- One half of a toy robot's upper arm, with the elbow at its foot. The same piece must serve left and right arms: 200,000 a year.
- Datum: elbow axis and the arm's middle plane.
- Other half: its 4.2 mm post on the elbow axis meets this piece 4.6 mm beyond the middle plane, with a 1 mm spigot and a pilot for a 2.2 × 6.5 mm screw. It has a 2.1 mm locating hole 11.4 mm behind and 9 mm above the axis.
- Forearm tongue: 10.6 mm thick, 9.5 mm radius, 7.2 mm bore. An O-ring 7 × 1.5 mm in its 9.45 mm seat needs 18 % squeeze. It bends 90° forward and stops there.
- Shoulder: clamps the arm's top on four 45° planes, 16.3 mm from its centre line, which lies 3 mm behind the elbow axis. A boss, 7 mm behind and 4.2 mm in front, crosses 20 mm above the elbow. A 10.2 mm hub enters from either side on that line, 32 mm up. In the right arm, two 0.8 mm wires run from the hub's bore down into the forearm.
- Pull 67 N along the arm.

The elbow needs an axle, a friction surface and a joint between the halves. One hollow ABS axle, moulded on this half, does all three.

It is 7 mm across at the O-ring, which leaves 1.22 mm for the 1.5 mm cord and gives the 18 % squeeze. The screw's head sits deep inside it on a 1.4 mm floor and draws it onto the other half's post. The axle's wall is about 1.1 mm. Axle and post together span the 21.6 mm between the arm's side walls, so a 67 N pull bends the axle to 67 × 21.6 / 4 / 26 = 14 MPa, about a third of what ABS bears. The weak spot is the other half's 4.2 mm post, which stands 6.2 mm from its wall to the joint: 67 / 2 × 6.2 / 7 = 30 MPa, about 70 % of what ABS bears.

A raised ring beside the axle guides the tongue with 0.1 mm of clearance. The fork's end faces stop the forearm straight and at 90°. A 2 mm dowel keeps the halves from turning on each other.

The shell is 1.5 mm thick, with 2.6 mm bevels for the shoulder's clamp. The notch for the hub is cut through the side, so the piece fits either arm.

The part in CadQuery (millimetres):

```python
"""Upper arm screw half. x = 0 is the arm's middle plane, -y is forward and z is up; the elbow axis lies at y = -3, z = 155."""

import math
import cadquery as cq

POD_X = 62
ARM_X = POD_X + 1  # the arm's middle plane lies 1 mm outside the shoulder's
ELBOW = (-3, 155)
WALL, DRAFT, CORE_DRAFT = 1.5, 1, 0.6
FAR = 60  # runs clear through any piece
SMALL = (2.2, 6.5, 4.2, 1.8, 1.75, 2.5, 4.2, 4.7, 7)
SPIGOT, SCREW_FLOOR = 1, 1.4  # a post's end locates in the other half; the head bears behind this floor
ELBOW_AXLE = 7
ELBOW_JOINT = 4.6
POD_SCREWS = [(0, 200.4), (ARM_X - POD_X, 175)]
UPPER_ARM, UPPER_HALF, UPPER_BEVEL = [(-13.5, 188.5), (13.5, 188.5), (13.5, 151, 8), (8, 144.6, 4), (-13.5, 144.6, 10.3)], 12.3, 2.6
UPPER_DOWEL, HUB_NOTCH = (8.4, 164), (6.2, 180.6)  # clocks the halves; half width and floor of the notch for the shoulder's hub
TONGUE_HALF = 5.3
TONGUE_NECK = 8.3
ELBOW_NUB = (4.5, 149)


def tan(degrees):
    return math.tan(math.radians(degrees))


def rect(u0, u1, v0, v1):
    return [(u0, v1), (u1, v1), (u1, v0), (u0, v0)]


def outline(corners, h, inset):
    """Wire at x = h through the clockwise convex corners (y, z, radius), moved inward by the inset. The first corner is sharp."""
    points = [cq.Vector(c[0], c[1]) for c in corners]
    count = len(points)
    ways = [(points[(k + 1) % count] - points[k]).normalized() for k in range(count)]
    wire = cq.Workplane("YZ", origin=(h, 0, 0))
    for k, corner in enumerate(corners):
        before, after = ways[k - 1], ways[k]
        turn = before.getAngle(after)
        inward = cq.Vector(before.y + after.y, -before.x - after.x)
        point = points[k] + inward * (inset / (1 + math.cos(turn)))
        if k == 0:
            wire = wire.moveTo(point.x, point.y)
        elif len(corner) > 2:
            lead = (corner[2] - inset) * math.tan(turn / 2)
            start, end = point - before * lead, point + after * lead
            crown = point + (after - before).normalized() * (lead * math.tan(turn / 4))
            wire = wire.lineTo(start.x, start.y).threePointArc((crown.x, crown.y), (end.x, end.y))
        else:
            wire = wire.lineTo(point.x, point.y)
    return wire.close().val()


def pad(corners, h0, h1, inset=0, draft=DRAFT, bevel=0):
    """An outline raised along x from h0 to h1, narrowing by the draft, with its far edge bevelled."""
    lean = inset + (h1 - h0 - bevel) * tan(draft)
    wires = [outline(corners, h0, inset), outline(corners, h1 - bevel, lean)]
    if bevel:
        wires.append(outline(corners, h1, lean + bevel))
    return cq.Workplane(obj=cq.Solid.makeLoft(wires, True))


def turned(centre, profile):
    """A profile (radius, height) revolved about the line along x through the centre (y, z); its two ends are closed to that line."""
    points = [(profile[0][1], 0), *[(h, r) for r, h in profile], (profile[-1][1], 0)]
    return (
        cq.Workplane("XY", origin=(0, *centre))
        .polyline(points)
        .close()
        .revolve(360, (0, 0, 0), (1, 0, 0))
    )


def peg(centre, d, h0, h1, draft=CORE_DRAFT, tip=0):
    """A round pin, d across at h0 and narrowing to h1, with a chamfered tip."""
    r = d / 2 - (h1 - h0) * tan(draft)
    end = [(r, h1 - tip), (r - tip, h1)] if tip else [(r, h1)]
    return turned(centre, [(d / 2, h0), *end])


def well(centre, h, screw=SMALL):
    """Well for the head, clearance hole, and the seat for the post's spigot."""
    seat, bore, head = screw[6] / 2, screw[5] / 2, screw[7] / 2
    profile = [(seat + 0.05, -0.5), (seat + 0.05, SPIGOT), (bore, SPIGOT), (bore, SPIGOT + SCREW_FLOOR), (head, SPIGOT + SCREW_FLOOR),
               (head + FAR * tan(CORE_DRAFT), FAR)]
    return turned(centre, [(r, h - k) for r, k in profile])


def upper_arm_skin(inset):
    return pad(UPPER_ARM, -1 - inset, UPPER_HALF - inset, inset, bevel=UPPER_BEVEL - 0.6 * inset)


def upper_arm_openings():
    """The fork, whose ends stop the elbow; holes for the shoulder's boss; the notch for the shoulder's hub and the wires."""
    (y, z), neck, level = ELBOW, TONGUE_NECK + 0.05, POD_SCREWS[1][1]
    return [
        pad([(-25, z + neck), (y, z + neck), (y + neck, z), (y + neck, 135), (-25, 135)], -1, TONGUE_HALF + 0.25),
        cq.Workplane("XZ", origin=(0, 5, level)).circle((SMALL[8] + 0.4) / 2).extrude(-15),
        cq.Workplane("XZ", origin=(0, -5, level)).circle((SMALL[6] + 0.45) / 2).extrude(15),
        pad(rect(-HUB_NOTCH[0], HUB_NOTCH[0], HUB_NOTCH[1], 195), -1, 20),
    ]


def upper_arm_half():
    nub = peg(ELBOW_NUB, 4.4, 10, UPPER_HALF + 0.9, 3).faces(">X").edges().fillet(0.8)
    arm = (
        upper_arm_skin(0)
        .union(nub)
        .union(pad(rect(12, 14.1, 151.5, 164), -0.5, 6.5, draft=3))
        .cut(upper_arm_skin(WALL))
        .cut(cq.Workplane("YZ", origin=(0, 0, 165)).rect(80, 80).extrude(-10))
    )
    for opening in upper_arm_openings():
        arm = arm.cut(opening)
    # guides the tongue
    guide = peg(ELBOW, 13.4, TONGUE_HALF + 0.1, UPPER_HALF - 1, -DRAFT).cut(peg(ELBOW, 11, TONGUE_HALF - 1, UPPER_HALF, 1))
    return arm.union(guide).union(peg(UPPER_DOWEL, SMALL[6], 0, UPPER_HALF - 1, -CORE_DRAFT))


def make_upper_arm_screw_half():
    """Its hollow axle runs through the tongue and the O-ring in it, and is screwed home on the other half's post."""
    r = ELBOW_AXLE / 2
    axle = turned(ELBOW, [(r + 0.1, 1 - UPPER_HALF), (r - 0.035, ELBOW_JOINT - 0.7), (r - 0.5, ELBOW_JOINT)])
    return (
        upper_arm_half()
        .mirror("YZ")
        .union(axle)
        .union(peg(UPPER_DOWEL, 2.02, -0.5, 2.5, tip=0.3))
        .cut(well(ELBOW, ELBOW_JOINT))
    )


result = make_upper_arm_screw_half()
```
